With a surface grinder's table at the end of its stroke, the overhang tips the saddle with about 20 N m; this part must hold the saddle's light side down, without play, with at least 20 / 0.32 m = 63 N, while the saddle slides 160 mm along the base. Measured from the inner face of the base's iron rail and the roof of the groove in it, the groove is 7 mm deep and 6 mm high, and the saddle's seat lies 21 mm above the roof, reaches 20 mm inward and is 54 mm long, with two M6 threads 11 mm inward and 30 mm apart along the travel. Two disc-spring stacks, 12.5 x 6.2 mm, each give 660 N at a height of 3.1 mm; the base's deck lies 8 mm below the roof, oil and abrasive dust get in, and 120 parts are needed a year.

The saddle must be held down without play yet still slide, so the keep is a sprung lever. It is milled from phosphor bronze, which slides on the iron rail without scoring it.

- **Heel:** only a 3 mm strip at the back touches the seat; the rest of the top is 0.3 mm lower, so the keep can rock. The springs then press the lip up with 1320 x 7.5 / 21.5 = 460 N, well above the 63 N needed.
- **Lip:** it reaches 6 mm into the 7 mm groove and is 5.5 mm thick, which leaves 0.5 mm below it. Over a length of 50 mm, its root sees 460 x 5 / 252 mm³ = 9 N/mm².
- **Lead:** 1 mm chamfers at the lip's ends ease it into the groove as the saddle is slid on.
- **Screws:** 13 mm counterbores, 10.1 mm deep, take springs and heads, so nothing hangs toward the deck.
- **Fit:** lip and heel are ground, the heel to suit each machine.

The model, in build123d:

```python
"""Saddle keep. x runs from the inner face of the base's rail into it, y along the travel; z = 0 is the rail's top, 7 mm above the groove's roof."""

import math
from functools import cache
from build123d import *

ADD = Mode.ADD
CUT = Mode.SUBTRACT
RIGHT = (1, 0, 0)
BACK = (0, 1, 0)
UP = (0, 0, 1)
DOWN = (0, 0, -1)
SIDES = (-1, 1)
STANDING = (Align.CENTER, Align.CENTER, Align.MIN)
CLEARANCE = {3: 3.4, 4: 4.5, 5: 5.5, 6: 6.6, 8: 9, 10: 11, 12: 13.5}


def seat(point, way):
    """A place whose z points along way: a screw's head lies on that side, its hole on the other."""
    return Plane(point, x_dir=BACK if way[0] else RIGHT, z_dir=way).location


def corners_of(us, vs, r=0):
    return [(us[0], vs[0], r), (us[1], vs[0], r), (us[1], vs[1], r), (us[0], vs[1], r)]


def both(half, middle=0):
    return (middle - half, middle + half)


KEEP_GROOVE = 7
KEEP_GROOVE_Z = (-13, -7)
SADDLE_KEEP_X, SADDLE_KEEP_HALF, SADDLE_KEEP_Z = (-20, -2), 25, (KEEP_GROOVE_Z[0] + 0.5, 14)
SADDLE_KEEP_SCREWS = [seat((sum(SADDLE_KEEP_X) / 2, s * 15, SADDLE_KEEP_Z[0] + 7), DOWN) for s in SIDES]
KEEP_SPRING, KEEP_HEEL, KEEP_RELIEF, KEEP_LEAD = (6.2, 12.5, 3.1), 3, 0.3, 1  # four discs, 4 high when free


def across(axis, at):
    """The sketch plane across an axis. Its two coordinates are, across x: y, z; across y: x, z; across z: x, y."""
    return {"x": Plane.YZ.offset(at), "y": Plane.XZ.offset(-at), "z": Plane.XY.offset(at)}[axis]


def outline(plane, corners):
    """A closed outline through corners (u, v) or (u, v, radius)."""
    with BuildSketch(plane) as sketch:
        Polygon(*[c[:2] for c in corners], align=None)
        for u, v, radius in (c for c in corners if len(c) == 3 and c[2]):
            fillet(sketch.vertices().sort_by_distance((u, v, 0))[0], radius)
    return sketch.sketch


def prism(axis, corners, span, mode=ADD, draft=0):
    """From the first of span to the second, narrowing on the way by the draft."""
    way = Vector({"x": RIGHT, "y": BACK, "z": UP}[axis]) * math.copysign(1, span[1] - span[0])
    face = outline(across(axis, span[0]), corners).face()
    extrude(face if face.normal_at().dot(way) > 0 else -face, abs(span[1] - span[0]), taper=draft, mode=mode)


def block(xs, ys, zs, mode=ADD, r=0, axis="z", draft=0):
    """A block between limits, with its edges along axis rounded to r."""
    us, vs, span = {"x": (ys, zs, xs), "y": (xs, zs, ys), "z": (xs, ys, zs)}[axis]
    prism(axis, corners_of(sorted(us), sorted(vs), r), span, mode, draft)


def rounds(d, zs, places=(Location(),), mode=ADD):
    """A cylinder along the z of each place."""
    with Locations(*[p * Pos(0, 0, min(zs)) for p in places]):
        Cylinder(d / 2, abs(zs[1] - zs[0]), align=STANDING, mode=mode)


def bore(d, zs, places=(Location(),)):
    rounds(d, zs, places, CUT)


def holes(places, d, depth):
    """Holes that start at screws' seats."""
    bore(d, (-depth, 0), places)


@cache
def make_saddle_keep():
    (back, face), (low, top), tip, lip = SADDLE_KEEP_X, SADDLE_KEEP_Z, KEEP_GROOVE - 1, KEEP_GROOVE_Z[1]
    with BuildPart() as keep:
        prism("y", [(back, low), (tip, low), (tip, lip), (face, lip), (face, top), (back, top)], both(SADDLE_KEEP_HALF))
        chamfer(keep.edges().filter_by(Axis.X).filter_by_position(Axis.Z, *both(0.01, lip)), KEEP_LEAD)
        block((back + KEEP_HEEL, face), both(SADDLE_KEEP_HALF), (top - KEEP_RELIEF, top), CUT)
        holes(SADDLE_KEEP_SCREWS, CLEARANCE[6], top - low)
        bore(13, (-KEEP_SPRING[2], top - low), SADDLE_KEEP_SCREWS)
    return keep.part


result = make_saddle_keep()
```
